Technicians swap the batteries of a floating robot between runs. This part locates one battery's foot on a deck.
- Battery: 56 deep, 132 wide, 128 mm high, 2.2 kg. It slides in from outside; a thumb screw in the deck above holds its top.
- Its lower side and rear edges are rounded 2.5 mm.
- Two grooves in its underside, 8 wide and 2.5 mm high, run front to back at y = -40 and 25 from its centre line. It must go in one way round only.
- Deck threads: M3, 28 mm in front of the battery's rear face, at the same two y positions.
- The next tray lies beyond a plane 68.8 mm from the centre line at the rear face, opening outward at 22.5 degrees.
- 12 a year.

A folded sheet does the whole job: floor, two side walls and a rear wall, with the outer side left open for the battery. I use 1.5 mm 5052, which bends to an inside radius of 1.5 mm; the battery's 2.5 mm edges clear that.

The walls are 18 mm high and 132.6 mm apart, so the battery has 0.3 mm each side. The side walls start 8 mm in front of the rear face and the rear wall is only 90 mm wide. That leaves the corners open for folding and keeps the walls about 4 mm from the dividing plane.

The fixing screws also do the keying. Their button heads stand 1.65 mm high and run in the battery's 2.5 mm grooves. Turned round, the battery would sit on them. Black anodising finishes the sheet.

CAD program (build123d, mm):

```python
"""Battery tray. The battery slides in from +x against the rear wall."""

import math
from build123d import *

CLEAR = {2.5: 2.9, 3: 3.4, 4: 4.5, 5: 5.5, 6: 6.6}
BATTERY = (56, 132, 128)
TRAY_T = 1.5
TRAY_H = 18
TRAY_SCREW_Y = (-40, 25)
DOWN = (Align.CENTER, Align.CENTER, Align.MAX)


def drill(d, depth, lead=0):
    Cylinder(d / 2, depth, align=DOWN, mode=Mode.SUBTRACT)
    if lead:
        Cone(d / 2, d / 2 + lead, lead, align=DOWN, mode=Mode.SUBTRACT)


def bent(path, width, t, plane=Plane.XZ):
    """A strip bent along the corners of its middle line, with inside radii of one thickness."""
    with BuildSketch(plane) as section:
        with BuildLine():
            FilletPolyline(*path, radius=1.5 * t)
            offset(amount=t / 2, kind=Kind.INTERSECTION)
        make_face()
        for tip, before in ((path[0], path[1]), (path[-1], path[-2])):  # square ends
            way = Vector(tip) - Vector(before)
            with Locations(Location(tip, math.degrees(math.atan2(way.Y, way.X)))):
                Rectangle(t, 1.2 * t, align=(Align.MIN, Align.CENTER), mode=Mode.SUBTRACT)
    extrude(section.sketch, amount=width / 2, both=True)


TRAY_SCREWS = [(BATTERY[0] / 2, y) for y in TRAY_SCREW_Y]

deep, wide, t = BATTERY[0], BATTERY[1] + 0.6, TRAY_T
with BuildPart() as piece:
    y = wide / 2 + t / 2
    bent([(-y, TRAY_H), (-y, t / 2), (y, t / 2), (y, TRAY_H)], deep - 8, t, Plane.YZ.offset(deep / 2 + 4))
    bent([(deep, t / 2), (-t / 2, t / 2), (-t / 2, TRAY_H)], 90, t)
    with Locations(*[(x, y, t) for x, y in TRAY_SCREWS]):
        drill(CLEAR[3], t)

result = piece.part
```
